A prosthetic arm is parked upright on a table stand, with its hollow forearm pulled over this upright.
- The stand's pine board is 18 mm thick and has its top 32 mm above the table. Two 3 × 40 mm wood screws, 14 mm apart, come up vertically through it.
- The forearm's inner end is a level floor, 249 mm above the table. It must rest flat on this part.
- The cavity leans: its end lies 30 mm to one side of the place where the post stands on the board. At the end it is an oval of about 42 × 40 mm.
- The arm weighs about 620 g and is lifted on and off daily, so nothing may scratch or snag its lining.
- Household use, dry. 100 a year.

The load is only 6 N, so stiffness and a good hold for the screws decide, not strength. Planed pine of 20 × 32 mm does both. Its corners still clear the oval at the cavity's end.

From board to floor is 217 mm. Over that height a lean of 8° moves the top by 30 mm, as the cavity asks, and the post becomes 219 mm long. Both ends are sawn at the same 8°, so the foot stands flat on the board and the arm's floor lies flat on the top.

The screws enter the foot by 22 mm. They are vertical while the post leans, so the 2.2 mm pilot holes run at 8° to the grain and start 2 mm off centre; the screws then stay near the middle of the wood. The two sit along the 32 mm side and stop the post from turning.

Left sharp from the saw and the plane, the top corners would pass the cavity's wall by little more than 1 mm, and could scratch the arm's inside and snag its lining. So the rim of the top and the four long edges are rounded to 2 mm and sanded smooth. This takes 0.8 mm off each corner, which then passes the wall by nearly 2 mm, and leaves 28 × 16 mm of the top flat under the arm's floor.

The model, in FreeCAD:

```python
"""Stand post, drawn along its own length.

The origin is the middle of the foot, on the board's top, 32 mm above the table.
z runs up the post, which on the stand leans by 8 degrees toward -y.
"""

import math

import FreeCAD as App
import Part
from FreeCAD import Vector

WRIST_Z = 290  # the wrist's height above the table, with the arm on the stand
SOCKET_END = -33
SOCKET_FLOOR = 8
STAND_AT = (25, 15, 0)
BOARD_Z = (14, 32)
POST, POST_FOOT, POST_LEAN = (20, 32), 16, 8  # inside the socket
POST_SCREW_Y = 7
EDGE_R = 2  # sanded smooth, to spare the arm's lining
WOOD_SCREW_L = 40
WOOD_PILOT = 2.2


def cos(degrees):
    return math.cos(math.radians(degrees))


def tan(degrees):
    return math.tan(math.radians(degrees))


POST_SCREWS = [Vector(POST_FOOT - 2, y - STAND_AT[1], BOARD_Z[0]) for y in (-POST_SCREW_Y, POST_SCREW_Y)]
POST_PLACE = App.Placement(
    Vector(POST_FOOT, -STAND_AT[1], BOARD_Z[1]),
    App.Rotation(Vector(0, 1, 0), -POST_LEAN) * App.Rotation(Vector(0, 0, 1), -90),
)
POST_H = WRIST_Z + SOCKET_END - SOCKET_FLOOR - BOARD_Z[1]

w, d = POST
end = POST_H / cos(POST_LEAN)
skew = w / 2 * tan(POST_LEAN)
corners = [(-w / 2, skew), (w / 2, -skew), (w / 2, end - skew), (-w / 2, end + skew)]
points = [Vector(-d / 2, y, z) for y, z in corners]
profile = Part.Face(Part.makePolygon(points + points[:1]))
upright = profile.extrude(Vector(d, 0, 0))

edges = sorted(upright.Edges, key=lambda e: e.CenterOfMass.z)[4:]  # all but the foot's four edges
upright = upright.makeFillet(EDGE_R, edges)

to_post = POST_PLACE.inverse().toMatrix()
pilots = [Part.makeCylinder(WOOD_PILOT / 2, WOOD_SCREW_L, at).transformed(to_post) for at in POST_SCREWS]

result = upright.cut(pilots)
Part.show(result)
```
